Infrared scanners look out through a level slit round the front of a robot's skirt. This part closes the slit against dust and fingers, and hides what is behind it.

- The slit is 24 mm high and runs 354 mm to each side of the nose, measured on the outside. A 6 mm bridge interrupts it at the nose.
- The skirt is painted ABS, 3 mm thick. From the nose its inner wall has a radius of 107 mm through 30°, then 187 mm through 22°, then 497 mm to beyond the slit's ends, with 4 mm flats between.
- Brackets on the inside start 5 mm above the slit.
- The beams have to pass with little loss or bending.
- Use is indoors; the part carries no load but a finger's push.
- One per robot, five robots a year.

The scanners need infrared to pass and the eye should see a dark band, so the material is infrared-passing acrylic. I keep it to 2 mm: thin enough to bend easily and to cost the beams little.

The skirt's wall is upright and curves one way only. The window can therefore be a flat strip, laser-cut and bent hot over a form to the wall's inner radii, less 0.15 mm for the glue. One strip runs behind both slits and the bridge, so no joint crosses the view ahead.

It is 32 mm high, which gives a 4 mm bonding lap above and below and stays 1 mm clear of the brackets. At the ends, where nothing is in the way and a bent strip tends to spring open, the lap is 10 mm. Bonding from inside leaves no screws in the view.

The part in build123d (millimetres):

```python
"""Slit window, in its place on the robot. X is forward, Y left; the origin is on the floor under the drive axle, 341 behind the skirt's nose and 280 below the middle of the slit."""

import math
from build123d import *

SIDES = (1, -1)  # left, right
BOND = 0.15  # glue line
SKIRT_PLAN = (341, [(110, 30, 4), (190, 22, 4), (500, 38, 170), (22, 102, 34), (120, 18, None), (-110, -30, 0)])
SKIRT_T = 3
SLIT_Z = 280
SLIT_H = 24
SLIT_RUN = 354
SLIT_LAP = (10, 4)  # of its dark window, at the ends and along the edges
WINDOW_T = 2


def polar(r, angle, about=(0, 0)):
    return (about[0] + r * math.cos(math.radians(angle)), about[1] + r * math.sin(math.radians(angle)))


def runs(plan):
    """The left half of a plan from the nose: (length, radius, start, angle of the normal) of each arc and straight (radius 0)."""
    def walk(spare):
        at, angle, out = (plan[0], 0), 0, []
        for r, turn, flat in plan[1]:
            out.append((r * math.radians(turn), r, at, angle))
            at, angle = polar(r, angle + turn, polar(-r, angle, at)), angle + turn
            flat = spare if flat is None else flat
            if flat:
                out.append((flat, 0, at, angle))
                at = polar(flat, angle + 90, at)
        return out, at[1]
    return walk(walk(0)[1] / (walk(0)[1] - walk(1)[1]))[0]


def on_plan(plan, s, inset=0):
    """x, y and the angle of the normal at the distance s round the outline from the nose; negative s is on the right."""
    left = abs(s)
    for length, r, at, angle in runs(plan):
        if left <= length + 1e-6:
            turn = math.degrees(left / r) if r else 0
            x, y = polar(-inset, angle + turn, polar(r, angle + turn, polar(-r, angle, at)) if r else polar(left, angle + 90, at))
            return (x, y, angle + turn) if s >= 0 else (x, -y, -angle - turn)
        left -= length


def outline(plan, inset=0):
    """The face inside a plan."""
    spans, s = [], 0
    for length, r, _, _ in runs(plan):
        spans.append((s, s + length, r))
        s += length
    nose, notch = spans[0][1], spans[-1][0]
    spans = [(-nose, 0, nose, True), *((a, (a + b) / 2, b, r) for a, b, r in spans[1:-1]), (notch, s, -notch, True), *((-b, -(a + b) / 2, -a, r) for a, b, r in spans[-2:0:-1])]
    edges = []
    for *marks, curved in spans:
        a, m, b = (on_plan(plan, k, inset)[:2] for k in marks)
        edges.append(Edge.make_three_point_arc(a, m, b) if curved else Edge.make_line(a, b))
    return Face(Wire(edges))


def wall(plan, z0, z1, inset=0, t=SKIRT_T):
    with BuildPart() as part:
        extrude(Pos(0, 0, z0) * (outline(plan, inset) - outline(plan, inset + t)), z1 - z0, dir=(0, 0, 1))
    return part.part


with BuildPart() as part:
    add(wall(SKIRT_PLAN, SLIT_Z - SLIT_H / 2 - SLIT_LAP[1], SLIT_Z + SLIT_H / 2 + SLIT_LAP[1], SKIRT_T + BOND, WINDOW_T))
    for side in SIDES:
        x, y, angle = on_plan(SKIRT_PLAN, side * (SLIT_RUN + SLIT_LAP[0]))
        split(bisect_by=Plane((x, y, 0), z_dir=polar(side, angle - 90)))

result = part.part
```
